Inside the base of an outdoor exhibit, a fixed ladder leads up to a floor hatch; this is one of its two uprights, and two are needed a year. Heights are from the ground and distances from the exhibit's vertical axis. Its foot meets the end of a floor beam, 480 mm out, from 1,090 to 1,140 mm high and 180 to 230 mm to the side. Its head meets the underside of the hatch rim at 2,150 mm, which spans 420 to 460 mm out. Rungs of 30 mm square tube, 340 mm long, lie between the uprights at 1,390, 1,670 and 1,950 mm. A guide channel for a sliding lower section is fixed to the side facing the axis, up to 1,290 mm, its middle 420 mm out. The sliding section's outer face runs 435 mm out. A climber of 1,000 N may hang wholly on one guide.

Both ends and the rungs call for flat faces, so the upright is a square tube sawn off straight and welded into its frame. A 40 × 40 × 2 mm tube in 6061-T6 stands between 440 and 480 mm from the axis. It touches the beam's end, passes 20 mm under the hatch rim, and leaves 5 mm to the sliding section.

At 1,060 mm it fills the whole height from the beam's underside to the rim, so the guide can start at the very bottom.

The worst load is the climber on the sliding section, which hangs 40 mm from the tube's middle. With the body's weight another 250 mm out, that is 290 N m over 3,670 mm³, or 79 MPa, against 110 beside a weld. The tube needs no holes, since rungs, guide and ends are all welded. It is powder coated with the frame.

The part in CadQuery (millimetres):

```python
"""Ladder stile. It lies along x, which is the height above the ground; z points away from the exhibit's axis, and z = 0, the tube's middle, lies 460 from it."""

import cadquery as cq

CORE = (40, 40, 2)
STAGE_BOTTOM = 1090
SILL_TOP = 1700
FLARE = 450
HEAD_Z = SILL_TOP + FLARE

x0 = STAGE_BOTTOM
x1 = HEAD_Z

result = (
    cq.Workplane("YZ")
    .workplane(offset=x0)
    .rect(CORE[0], CORE[1])
    .rect(CORE[0] - 2 * CORE[2], CORE[1] - 2 * CORE[2])
    .extrude(x1 - x0)
)
```
